Design the gear lever for a 1:43 tractor with an open driving position, where every control is seen from above.

The lever doesn't move. It stands on the flat top of the gearbox, in a round hole 1.4 mm across, which opens into the hollow gearbox 2.4 mm down. The gearbox is in two halves, and their joint line runs through the hole, fore and aft. The lever should lean back toward the seat and end in a knob.

- Load: none but a finger's brush.
- Paint: the tractor's orange, on all that shows.
- Quantity: 30,000 a year.
- Cost matters more than exact likeness.

One ABS moulding is cheapest: stick, knob, gaiter and peg together. The stick is 1.1 mm thick. That is heavy for the scale, but a true-scale rod would hardly fill and would snap at a touch.

The stick rises about 3 mm, then bends back through a 2 mm radius to a 1.4 mm knob, whose centre is 5.1 mm above the gearbox. All of it lies in one plane, so a simple two-part mould can split it lengthwise.

At the foot, a cone 3 mm across looks like a rubber gaiter. It covers the hole and the joint line next to it, and gives the lever a flat face to stand on. The peg below is 1.1 mm across and 1.4 mm long, which leaves 0.15 mm a side for paint and glue. The gate is on the end of the peg, where its stub hangs free in the hole.

CAD program (FreeCAD, mm):

```python
"""Gear lever."""

import math

import FreeCAD as App
import Part
from FreeCAD import Vector

PEG_D = 1.1
PEG_L = 1.4
WIRE_D = 1.1
KNOB_D = 1.4
GEAR_GAITER = (1.5, 0.6, 1.5)
GEAR_KNEE = (0.3, 3)
GEAR_KNOB = (2.2, 5.1)
BEND_R = 2


def ball(at, d):
    return Part.makeSphere(d / 2, at)


def peg():
    return Part.makeCylinder(PEG_D / 2, PEG_L, Vector(0, 0, -PEG_L))


def centred(point):
    return Vector(point[0], 0, point[1])


def bent_path(start, corner, end, radius):
    d1 = (corner - start).normalize()
    d2 = (end - corner).normalize()
    half = d1.getAngle(d2) / 2
    setback = radius * math.tan(half)
    a = corner - d1 * setback
    b = corner + d2 * setback
    mid = corner + (d2 - d1).normalize() * (radius / math.cos(half) - radius)
    return Part.Wire([
        Part.LineSegment(start, a).toShape(),
        Part.Arc(a, mid, b).toShape(),
        Part.LineSegment(b, end).toShape(),
    ])


foot, knee, knob = (centred(p) for p in ((0, WIRE_D), GEAR_KNEE, GEAR_KNOB))
stick = bent_path(foot, knee, knob, BEND_R)
profile = Part.Wire([Part.makeCircle(WIRE_D / 2, foot, knee - foot)])
wire = stick.makePipeShell([profile], True, False)

lever = (
    Part.makeCone(*GEAR_GAITER)
    .fuse(peg())
    .fuse(wire)
    .fuse(ball(knob, KNOB_D))
    .removeSplitter()
)

result = lever
Part.show(result)
```
